A spray head hangs on a stalk below each rear motor of the drone. You are designing the bracket between the motor's mount and the stalk.

The datum is the mount's flat underside, at the middle of its four M4 threads, which are 40 mm apart along the arm and 23 mm across. The stalk's eye is 20 mm wide and 26 mm in diameter. Its M5 bolt runs along the arm, 26.5 mm below the datum.

Stalk and head weigh 0.5 kg, centred about 135 mm below the bolt. A 2 g jolt across the arm gives 1.3 N m at the bolt, which clamps the eye. The screws must be reachable from below with the bracket alone in place. Expect vibration and constant wetting with farm chemicals. Quantity 2,000 a year.

Two cheeks under a plate are the shortest path from the four screws to the bolt. Moulded glass-filled nylon makes them in one piece and doesn't corrode.

The plate is 50 by 32 by 3.5 mm. The cheeks start 20 mm apart and open with their draft to about 20.4 mm at the bolt. At the top of the 20 mm eye they are 20.22 mm apart. Eye and gap may each stray by 0.1 mm, so the eye still slips in, and the bolt draws the cheeks onto it. Cheeks that start 19.8 mm apart would leave it only 0.02 mm there, and it could jam. Each cheek is 4.5 mm thick at its root and 30 mm wide, to hold the sideways moment. Their outer faces lie 14.5 mm from the middle, so a 7 mm screw head at 20 mm clears them by 2 mm and a driver goes straight in.

Two cross ribs tie the cheeks together near the plate and end 12 mm above the bolt's axis, clear of the eye's round top.

The model, in FreeCAD:

```python
"""Stalk bracket. The origin is on the arm tube's axis, 49.5 mm above the datum; x runs along the arm, z up."""

import math

import FreeCAD as App
import Part
from FreeCAD import Vector

MOUNT_FOOT = -49.5
STALK_SCREWS = [(x, y) for x in (20, -20) for y in (11.5, -11.5)]
STALK_EYE = -76


def rect(w, h, z, r=0, at=(0, 0)):
    """A rectangular wire at height z, centred on at; r rounds its corners."""
    x, y = w / 2 - r, h / 2 - r
    corners = [Vector(at[0] + i * x, at[1] + j * y, z) for i, j in ((1, 1), (-1, 1), (-1, -1), (1, -1))]
    if not r:
        return Part.makePolygon(corners + corners[:1])
    arcs = [Part.makeCircle(r, c, Vector(0, 0, 1), 90 * n, 90 * n + 90) for n, c in enumerate(corners)]
    edges = []
    for arc, following in zip(arcs, arcs[1:] + arcs[:1]):
        edges += [arc, Part.makeLine(arc.Vertexes[-1].Point, following.Vertexes[0].Point)]
    return Part.Wire(edges)


def pad(w, h, z0, z1, draft, r=0, at=(0, 0)):
    """A rectangular block from z0 to z1; the walls lean in by draft on the way."""
    inset = abs(z1 - z0) * math.tan(math.radians(draft))
    end = rect(w - 2 * inset, h - 2 * inset, z1, r - inset if r else 0, at)
    return Part.makeLoft([rect(w, h, z0, r, at), end], True, True)


# sketch in y, z; height along x
foot = STALK_EYE - 13
points = [(15.5, MOUNT_FOOT), (12, foot), (-12, foot), (-15.5, MOUNT_FOOT), (15.5, MOUNT_FOOT)]
outline = Part.Face(Part.makePolygon([Vector(-20, y, z) for y, z in points])).extrude(Vector(40, 0, 0))
outline = outline.makeFillet(12, [
    e for e in outline.Edges
    if abs(e.CenterOfMass.z - foot) < 0.01 and abs(e.CenterOfMass.x) < 0.01
])

cheeks = [
    pad(4.5, 30, MOUNT_FOOT - 1, STALK_EYE - 14, 0.5, at=(side * 12.25, 0)).common(outline)
    for side in (1, -1)
]
plate = pad(50, 32, MOUNT_FOOT, MOUNT_FOOT - 3.5, 1, r=4)
ribs = [pad(22, 2.6, MOUNT_FOOT - 1, STALK_EYE + 12, 1, at=(0, y)) for y in (11, -11)]
bracket = plate.multiFuse(cheeks + ribs).removeSplitter()

holes = [Part.makeCylinder(4.5 / 2, 4, Vector(x, y, MOUNT_FOOT - 4)) for x, y in STALK_SCREWS]
holes.append(Part.makeCylinder(5.5 / 2, 40, Vector(-20, 0, STALK_EYE), Vector(1, 0, 0)))

result = bracket.cut(holes).removeSplitter()
Part.show(result)
```
